For the clockwise rotors of a spraying aircraft, 600 a year, we need the piece that joins propeller to motor. The motor's flat top has a centring boss 9.96 mm across and 1.2 mm high, and four M3 threads 4.7 mm deep on an 18 mm circle. A left-hand M6 stud stands on the boss and must be held by this piece; a nut on it is tightened to 6 N m. The propeller's hub has a round spigot of 25.9 mm, 2.3 mm high, and under it four drive pegs, 5.8 mm across and 2.5 mm long, on the same 18 mm circle. Peak torque is 2.2 N m and lift 80 N, outdoors in spray mist.

Screws and pegs share one circle, so I stack them in the same holes. Four 6 mm counterbores start at the hub's seat, 10 mm above the motor. At 4 mm they hold M3 × 8 screws, which reach 4 mm into the motor. The 3 mm heads leave 3 mm for the 2.5 mm pegs. At peak torque each peg carries 2.2 / (4 × 0.009) = 61 N.

The part is round, so it is turned from 6061-T6, then drilled and anodised. It is 31 mm across, with a dish 26 mm wide and 2 mm deep that centres the spigot. A 10 mm recess, 1.5 mm deep, fits over the boss.

Tightening pulls the stud with roughly 6 / (0.2 × 0.006) = 5,000 N. The 8.5 mm of left-hand M6 thread sees about 62 MPa in shear, taking half the thread's cylinder as metal.

The part in FreeCAD (millimetres):

```python
"""Propeller seat black."""

import math

import FreeCAD as App
import Part
from FreeCAD import Vector

M3_CLEAR = 3.2
LEAD_IN = 0.5
PILOT_D, PILOT_H = 10, 1.5
SEAT_D, SEAT_H, DISH_D, DISH_DEPTH, SEAT_CBORE, SEAT_CBORE_Z = 31, 12, 26, 2, 6, 4
SEAT_CIRCLES = {"black": (18, range(0, 360, 90)), "silver": (16, range(45, 360, 90))}  # a propeller's pegs fit only its own hand
STUD_D = 6


def polar(angle, x, y=0):
    """The point x along and y beside the ray at that angle."""
    a = math.radians(angle)
    return (x * math.cos(a) - y * math.sin(a), x * math.sin(a) + y * math.cos(a))


def ring_of(diameter, angles=(45, 135, 225, 315)):
    return [polar(a, diameter / 2) for a in angles]


SEAT_HOLES = {colour: ring_of(*circle) for colour, circle in SEAT_CIRCLES.items()}


def turned(*profile):
    """A solid of revolution about z through the points (radius, z)."""
    points = [Vector(radius, 0, z) for radius, z in profile]
    face = Part.Face(Part.makePolygon(points + points[:1]))
    return face.revolve(Vector(0, 0, 0), Vector(0, 0, 1), 360)


colour = "black"

r, dish, floor = SEAT_D / 2, DISH_D / 2, SEAT_H - DISH_DEPTH
blank = turned((STUD_D / 2, PILOT_H), (PILOT_D / 2, PILOT_H), (PILOT_D / 2, 0), (r, 0), (r, SEAT_H - LEAD_IN),
               (r - LEAD_IN, SEAT_H), (dish + LEAD_IN, SEAT_H), (dish, SEAT_H - LEAD_IN), (dish, floor), (STUD_D / 2, floor))
seat = blank
for x, y in SEAT_HOLES[colour]:
    seat = seat.cut(Part.makeCylinder(M3_CLEAR / 2, SEAT_H, Vector(x, y, 0)))
    seat = seat.cut(Part.makeCylinder(SEAT_CBORE / 2, SEAT_H - SEAT_CBORE_Z, Vector(x, y, SEAT_CBORE_Z)))

result = seat
Part.show(result)
```
